- Lets the undriven cheek of a fork turn freely on the back of a servo. 10,800 a year.
- Datum: the servo's middle, outward along its axis.
- A ball bearing, 5 × 8 × 2.5 mm, sits on the servo's stub from 21.7 to 24.2 mm. A screw with a 5.6 mm head, 0.9 mm high, holds its inner ring from outside.
- The servo's fixed collar, 18 mm across, reaches 21.0 mm.
- The fork's cheek is 1.5 mm thick and seats at 25 mm. It has an 8 mm hole to centre it, 7.88 mm once coated, and four holes for M2 × 4 screws on a 14 mm circle.
- The fork is sprung sideways into place over this part.
- Load: 27 N across the axis and 13 N along it, towards the servo, from a walking robot in a dry room.

The bearing seat and the fork's centring must share one axis, which makes this a lathe part. I turn it from 6061-T6 bar, which also takes small threads well.

The disc is 20 mm across and 3.5 mm thick, from 21.5 to 25 mm, so it runs 0.5 mm clear of the collar. The bearing presses into a 7.99 mm seat, 2.7 mm deep, with a small lead-in. The 0.8 mm left behind the seat is a shoulder that carries the axial 13 N into the outer ring.

A ring of 7.8 mm stands 0.7 mm proud to centre the cheek. It is low and chamfered, so the fork can spring over it. Its 6.2 mm bore clears the screw's head, which ends below the ring's rim and doesn't hinder the fork.

Four M2 threads go right through on the 14 mm circle, with 2 mm of metal to the seat and 2 mm to the rim. The screws enter about 2.5 mm and so never reach the servo.

CAD program (CadQuery, mm):

```python
"""Idler. Carries a fork's second cheek on a ball bearing. The face toward the servo is z = 0."""

import cadquery as cq

DISC_D = 20
DISC_EDGE = 0.4
HORN_CIRCLE = 14  # four M2 threads, to match the holes in the fork's cheek
PILOT_D, PILOT_BORE, PILOT_H = 7.8, 6.2, 0.7  # the ring round the bearing's screw; the fork's cheek springs over it and is centred by it
IDLER_T, SEAT_DEEP, SEAT_LEAD = 3.5, 2.7, 0.3
BEARING_D = 8
SEAT_D = BEARING_D - 0.01  # N7, a light press

disc = cq.Workplane("XY").circle(DISC_D / 2).extrude(IDLER_T).edges("%CIRCLE").chamfer(DISC_EDGE)
pilot = cq.Workplane("XY").circle(PILOT_D / 2).extrude(IDLER_T + PILOT_H).faces(">Z").edges().chamfer(DISC_EDGE)
seat = cq.Workplane("XY").circle(SEAT_D / 2).extrude(SEAT_DEEP)  # bearing seat

idler = (
    disc.union(pilot)
    .cut(seat)
    .faces("<Z")
    .edges(cq.selectors.RadiusNthSelector(0))
    .chamfer(SEAT_LEAD)
)
idler = idler.faces("<Z").workplane(origin=(0, 0, 0)).hole(PILOT_BORE)
idler = (
    idler.faces("<Z")
    .workplane(origin=(0, 0, 0))
    .polarArray(HORN_CIRCLE / 2, 0, 360, 4)
    .hole(2)  # M2
)

result = idler
```
